In a can gripper, six parallel rows of three holders must keep cans 67 mm apart while every second row slides 32 mm sideways and springs press the rows together. This part sits under a row that doesn't slide sideways and bears edge to edge on an equal acetal part under each sliding neighbour. It is clamped between the row's flat 30 mm wide underside and three holders with 28 mm bosses, by 9.73 mm threaded stems at −67, 0 and 67 mm along the row. The space between underside and bosses is 5 mm. Contact force is about 55 N in use and 460 N if a row jams. Yearly need: 30.

Two equal discs that touch keep their centres one diameter apart at any angle. A disc of 67 mm therefore holds the can pitch through the whole slide, with no linkage.

The disc sits on the middle stem. Two arms, 28 mm wide like the holder bosses, run out to the end stems and stop the disc from turning. Corners of 6 mm radius join arms and disc. The three 10 mm holes leave 0.27 mm for the stems. Even if one stem took the whole jam load, the hole would see 460 N / (9.7 x 5 mm²) = 9.5 MPa.

I cut the plate from 5 mm 6061 by laser with stock on the rim, then mill the rim, because a laser edge is too rough to slide on. Anodising gives a hard face against the neighbour's acetal.

The model, in FreeCAD:

```python
"""Cam plate. Its disc is one can pitch across and bears on the discs of the next rows."""

import math

import FreeCAD as App
import Part
from FreeCAD import Vector

CAN_PITCH = 67
CUP_Y = (-CAN_PITCH, 0, CAN_PITCH)
PLATE = 5
CAM_ARM, CAM_HOLE = 28, 10
FILLET = 6


def holes(plate, d, spots):
    """Round holes through the plate."""
    return plate.cut([Part.makeCylinder(d / 2, PLATE + 2, Vector(x, y, -1)) for x, y in spots])


disc_r = CAN_PITCH / 2
arm_r = CAM_ARM / 2

# Centre of the fillet between the disc and the side of an arm
fx = arm_r + FILLET
fy = math.sqrt((disc_r + FILLET) ** 2 - fx ** 2)
angle = math.atan2(fy, fx)

# End of that fillet on the disc, and its middle
disc_x, disc_y = disc_r * math.cos(angle), disc_r * math.sin(angle)
mid_x = fx - FILLET * math.cos(angle / 2)
mid_y = fy - FILLET * math.sin(angle / 2)

# Outline, counterclockwise, one half turn at a time
edges = []
for s in (1, -1):
    disc_start = Vector(s * disc_x, -s * disc_y, 0)
    disc_end = Vector(s * disc_x, s * disc_y, 0)
    arm_start = Vector(s * arm_r, s * fy, 0)
    tip_start = Vector(s * arm_r, s * CAN_PITCH, 0)
    tip_end = Vector(-s * arm_r, s * CAN_PITCH, 0)
    arm_end = Vector(-s * arm_r, s * fy, 0)
    next_disc = Vector(-s * disc_x, s * disc_y, 0)
    edges += [
        Part.Arc(disc_start, Vector(s * disc_r, 0, 0), disc_end).toShape(),
        Part.Arc(disc_end, Vector(s * mid_x, s * mid_y, 0), arm_start).toShape(),
        Part.LineSegment(arm_start, tip_start).toShape(),
        Part.Arc(tip_start, Vector(0, s * (CAN_PITCH + arm_r), 0), tip_end).toShape(),
        Part.LineSegment(tip_end, arm_end).toShape(),
        Part.Arc(arm_end, Vector(-s * mid_x, s * mid_y, 0), next_disc).toShape(),
    ]

cam = Part.Face(Part.Wire(edges)).extrude(Vector(0, 0, PLATE))
cam = holes(cam, CAM_HOLE, [(0, y) for y in CUP_Y])

result = cam
Part.show(result)
```
